Along the side of an aluminium floor track, a plastic cable chain rolls out and back, and this length of tray carries its lying run. Take as datum the beam's side face at floor level, halfway along the tray: the beam has M5 threads 35 mm up, at 0 and 320 mm to each side, and the next length of tray begins 398 mm away. The chain's centre line runs 75 mm out from the beam, its links are 92 mm wide and 62 mm high, and chain and cables weigh about 3.2 kg per metre. Up to 185 mm beside the beam is free, the air carries grinding dust, and 120 are needed a year.

The load is small: 794 mm of chain and cable weigh about 25 N. At 75 mm from the wall that gives roughly 4 N/mm² in a 2 mm sheet. I therefore laser-cut DC01, fold it twice and powder coat it.

The floor is 146 mm wide, which leaves more than 20 mm on each side of the chain. The wall against the beam is 45 mm high, so there are 10 mm of sheet above the screws' centres. The outer lip is 27 mm high. It keeps the chain in and stiffens the free edge.

At 794 mm long, the tray ends 1 mm short of its neighbour. A round 5.5 mm hole in the middle locates it. The outer two holes are slots that let it float 1.5 mm each way, so hole errors and the different expansion of steel and aluminium do not force it. The upper corners are rounded to 3 mm and the rim is brushed, because hands reach in to lay cables.

The part in build123d (millimetres):

```python
"""Chain tray. Its tall wall lies on x = 0, against the beam."""

from build123d import *

CLEARANCE = {3: 3.4, 4: 4.5, 5: 5.5, 6: 6.6, 8: 9}  # ISO 273, medium
EDGE_BREAK = 0.3  # brushed onto the cut edges of pieces that are too long to tumble
TRAY_W, TRAY_T, TRAY_BEND, TRAY_LIP, TRAY_WALL = 146, 2, 3, 27, 45
TRAY_L = 794
TRAY_SCREW_Z, TRAY_SCREW_PITCH, TRAY_FLOAT = 35, 320, 1.5  # a length is located by its middle screw, and floats each way in slots at the other two
TRAY_SCREWS = [(k * TRAY_SCREW_PITCH, TRAY_SCREW_Z) for k in (-1, 0, 1)]
SHEET_CORNER = 3
HIGH = (Align.CENTER, Align.CENTER, Align.MAX)
UP, DOWN, FRONT, BACK, RIGHT, LEFT = (0, 0, 0), (180, 0, 0), (-90, 0, 0), (90, 0, 0), (0, 90, 0), (0, -90, 0)


def on(way, level, points):
    """Places on the face that looks that way at that level; each point gives the other two coordinates."""
    axis = {RIGHT: 0, LEFT: 0, FRONT: 1, BACK: 1, UP: 2, DOWN: 2}[way]
    return [Location((*p[:axis], level, *p[axis:]), way) for p in points]


def drilled(places, diameter, depth):
    with Locations(*places):
        Cylinder(diameter / 2, depth, align=HIGH, mode=Mode.SUBTRACT)


def outline(points, plane=Plane.XY):
    """A closed sketch through (u, v) corners; (u, v, radius) rounds that corner."""
    with BuildSketch(plane) as sketch:
        with BuildLine():
            Polyline(*[p[:2] for p in points], close=True)
        make_face()
        for u, v, radius in (p for p in points if len(p) == 3):
            fillet(sketch.vertices().sort_by_distance((u, v, 0))[0], radius)
    return sketch.sketch


t, inner, outer = TRAY_T, TRAY_BEND, TRAY_BEND + TRAY_T
section = [(0, TRAY_WALL), (0, 0, outer), (-TRAY_W, 0, outer), (-TRAY_W, TRAY_LIP),
           (t - TRAY_W, TRAY_LIP), (t - TRAY_W, t, inner), (-t, t, inner), (-t, TRAY_WALL)]
with BuildPart() as tray:
    extrude(outline(section, Plane.XZ), TRAY_L / 2, both=True)
    fillet(tray.edges().filter_by(Axis.X).filter_by_position(Axis.Z, TRAY_LIP - 1, TRAY_WALL + 1), SHEET_CORNER)
    chamfer(tray.edges().filter_by(Axis.Y).group_by(Axis.Z)[-1], EDGE_BREAK)  # runs on round the whole rim
    drilled(on(RIGHT, 0, TRAY_SCREWS[1:2]), CLEARANCE[5], t)
    with BuildSketch(Plane.YZ):
        with Locations(*TRAY_SCREWS[::2]):
            SlotCenterToCenter(2 * TRAY_FLOAT, CLEARANCE[5])
    extrude(amount=-t, mode=Mode.SUBTRACT)

result = tray.part
```
